A glove box filled with argon below 10 ppm of oxygen and water has a large window in a hinged metal frame, and this part seals that frame against the box's front. Both have the same opening, 974 x 732 mm with corners of 50 mm radius, and metal stops hold their flat faces 3 mm apart when the window is screwed shut; the box runs within 15 mbar of the room's pressure. Measured from the opening's centre, rows of M5 screw holes go right through the frame 524 mm to either side and 410 mm above and below, and must stay outside the sealed area; the window is opened for service and has to seal again afterwards, and 12 sets are built a year.

Over a frame more than a metre wide the gap will never be quite even, so the seal has to be soft and follow it. I choose closed-cell EPDM foam 4.5 mm thick. The stops squeeze it to 3 mm, by a third, and it springs back when the window is opened. Closed cells keep air from creeping through the material.

It is a flat ring cut from sheet in one piece, because every joint would be a possible leak.

The ring is 18 mm wide. It starts 8 mm outside the opening, so a slightly misplaced ring does not hang into view, and ends 26 mm outside it. There it is still 8.5 mm from the screw holes at the sides and 15.5 mm from those above and below, so they all lie on the room's side. Corner radii of 58 and 76 mm keep the width constant all round.

The model, in build123d:

```python
"""Sash seal."""

from build123d import *

CUT = Mode.SUBTRACT
OPENING_W = 974
OPENING_H = 732
OPENING_R = 50
SASH_SEAL = (8, 26, 4.5)


def outline(points, plane=Plane.XY):
    """A closed sketch through (u, v), or (u, v, radius) for a round corner."""
    with BuildSketch(plane) as sketch:
        Polygon(*[p[:2] for p in points], align=None)
        for u, v, r in [p for p in points if len(p) == 3 and p[2]]:
            fillet(sketch.vertices().sort_by_distance((u, v, 0))[0], r)
    return sketch.sketch


def oblong(w, h, r=0, u=0, v=0):
    return [(u - w / 2, v - h / 2, r), (u + w / 2, v - h / 2, r), (u + w / 2, v + h / 2, r), (u - w / 2, v + h / 2, r)]


def slab(points, start, end, plane=Plane.XY, mode=Mode.ADD):
    extrude(outline(points, plane.offset(start)), amount=end - start, dir=plane.z_dir, mode=mode)


def make_window_gasket(inside, outside, thick):
    """A flat ring that runs round the opening."""
    with BuildPart() as gasket:
        slab(oblong(OPENING_W + 2 * outside, OPENING_H + 2 * outside, OPENING_R + outside), 0, thick)
        slab(oblong(OPENING_W + 2 * inside, OPENING_H + 2 * inside, OPENING_R + inside), 0, thick, mode=CUT)
    return gasket.part


result = make_window_gasket(*SASH_SEAL)
```
